Design the fixed axle on which a track idler of a small robot turns. Measure everything from its middle, in mm.

Two ball bearings, 8 × 16 × 5, sit in the idler with their inner faces at ±22.4. Between them the idler's bore is 13.5. The bearings' inner rings must stay free to float 0.3 endways. Outside each bearing comes a loose spacer, 2 long with an 8.1 bore, and then a steel washer whose face lies at ±29.55.

An M4 screw runs through the whole stack and clamps it between two side plates with 480 N. The axle must take that clamp, so that the bearings never do. Track pull loads the idler with up to 153 N across the axle, shared by both bearings. The rooms are dry, and nobody will oil it. Eighty are needed a year.

The clamp force has to pass through the axle from washer to washer, so its length sets the stack: 59.1 mm, end face to end face. The bearings and spacers are then left with 0.3 mm of play whatever the screw does.

I turn it from 10 mm stainless bar, which needs no plating. On the outside only the ends are machined, to journals of 7.98 mm that let the bearings' inner rings slide. The 10 mm body stops 0.5 mm short of each bearing, so it doesn't take up the float, and it clears the idler's bore by 1.75 mm all round.

A bore of 4.3 mm, drilled from both ends, passes the M4 screw. The end faces keep 24 mm² between their lead-ins, so 480 N presses them at 20 MPa. Each bearing's 77 N acts 4.65 mm from the end and bends it at 8 MPa. Lead-ins of 0.3 mm help the bearings and the screw in.

CAD program (CadQuery, mm):

```python
"""Idler axle."""

import cadquery as cq

BAY = 61.5  # between an inner and an outer plate
PENNY_WASHER = (4.3, 16, 1.2)
BEARING = (8, 16, 5)  # 688-2Z
SPACER_L = 2
END_PLAY = 0.3
AXLE_L = BAY - 2 * PENNY_WASHER[2]
SLEEVE_L = AXLE_L - 2 * SPACER_L - END_PLAY
SEAT_FLOOR = SLEEVE_L / 2 - BEARING[2]  # from the middle
AXLE_D = 10
AXLE_BODY = 2 * SEAT_FLOOR - 1  # stays clear of the inner rings
JOURNAL_D = BEARING[0] - 0.02
AXLE_BORE = 4.3
LEAD_IN = 0.3

end, shoulder, journal, bore = AXLE_L / 2, AXLE_BODY / 2, JOURNAL_D / 2, AXLE_BORE / 2

result = (
    cq.Workplane("XZ")
    .polyline([
        (bore, end - LEAD_IN),
        (bore, -end + LEAD_IN),
        (bore + LEAD_IN, -end),
        (journal - LEAD_IN, -end),
        (journal, -end + LEAD_IN),
        (journal, -shoulder),
        (AXLE_D / 2, -shoulder),
        (AXLE_D / 2, shoulder),
        (journal, shoulder),
        (journal, end - LEAD_IN),
        (journal - LEAD_IN, end),
        (bore + LEAD_IN, end),
    ])
    .close()
    .revolve(360, (0, 0, 0), (0, 1, 0))
)
```
